Job: turn air pressure into thrust in a small double-acting cylinder, and form the stop at both ends of its 3 mm stroke. All heights are above the bore's floor.

- Bore: 11.0 mm; a widened part begins at 6.6 mm, and the seal must stay below it.
- Air inlets: 1 mm ducts centred at 0.6 and 7.75 mm. Neither may be shut off at a stop.
- Upper stop: a flat 9 mm nose at 7.6 mm. Inside 7.15 mm diameter it is only a 0.7 mm lip, which must not take the blow alone.
- Rod: 3.99 mm, with its end at 2.6 mm in the low position and an M2 thread in it, for an M2×5 countersunk screw. Threadlocker seals the screw's seat and the rod's end, or air would pass through the screw's hole from one side of the piston to the other.
- Seal: O-ring 8 × 1.5 mm.
- Pressure: up to 8 bar on either side.
- Quantity: 2,000 a year.

It is turned from 6061 aluminium, which keeps the moving mass low, and anodised.

Between floor and nose there is 7.6 mm. Less the 3 mm stroke, that makes the piston 4.6 mm long. The skirt is 10.9 mm in diameter and 3.4 mm high.

Below it, a 6 mm foot 0.8 mm high holds the skirt off the floor, so air from the lower duct can get under it. Above it, a 7.5 mm hub 0.4 mm high reaches just past the 7.15 mm circle, so the nose's wall takes the blow and the lip isn't bent.

The ring groove has an 8.35 mm root, which squeezes the O-ring by 12%. It is centred at 2.5 mm, so at the upper stop its top edge reaches 6.45 mm and the ring stays in the true bore.

A 4 mm socket, 2 mm deep, centres the rod. The screw's head is sunk 0.2 mm, so it never touches the floor.

The part in build123d (millimetres):

```python
"""Piston."""

from build123d import *

EDGE_BREAK = 0.2
M2_SUNK_HEAD = 4.5
BORE, ROD_HOLE = 11, 4  # 57 N closing and 50 N opening at 6 bar, before friction
PISTON_D = BORE - 0.1
FOOT_D, FOOT_H, SKIRT_H, HUB_H = 6, 0.8, 3.4, 0.4  # the piston's bosses keep both ports open
HUB_D = 7.5  # lands on the nose's wall, outside the 7.15 mm circle, which spares the lip
RING_CORD = 1.5
RING_ROOT = 8.35
RING_GROOVE_W = 1.9
SOCKET_DEPTH = 2
PISTON_SCREW_SUNK = 0.2
PISTON_H, RING_Z = FOOT_H + SKIRT_H + HUB_H, FOOT_H + SKIRT_H / 2
M2_CLEARANCE = 2.2
UP = (Align.CENTER, Align.CENTER, Align.MIN)
DOWN = (Align.CENTER, Align.CENTER, Align.MAX)
UNDERSIDE = Plane((0, 0, 0), x_dir=(1, 0, 0), z_dir=(0, 0, -1))

with BuildPart() as piston:
    with Locations((0, 0, FOOT_H)):
        Cylinder(PISTON_D / 2, SKIRT_H, align=UP)
    chamfer(piston.edges().filter_by(GeomType.CIRCLE), EDGE_BREAK)
    Cylinder(FOOT_D / 2, FOOT_H, align=UP)
    with Locations((0, 0, PISTON_H)):
        Cylinder(HUB_D / 2, HUB_H, align=DOWN)
    with BuildSketch(Plane.XZ):
        with Locations((RING_ROOT / 2, RING_Z)):
            Rectangle(RING_CORD, RING_GROOVE_W, align=(Align.MIN, Align.CENTER))
    revolve(axis=Axis.Z, mode=Mode.SUBTRACT)
    with Locations((0, 0, PISTON_H)):
        CounterSinkHole(ROD_HOLE / 2, ROD_HOLE / 2 + EDGE_BREAK, SOCKET_DEPTH, 90)
    with Locations(UNDERSIDE):
        CounterSinkHole(M2_CLEARANCE / 2, M2_SUNK_HEAD / 2 + PISTON_SCREW_SUNK, PISTON_H, 90)

result = piston.part
```
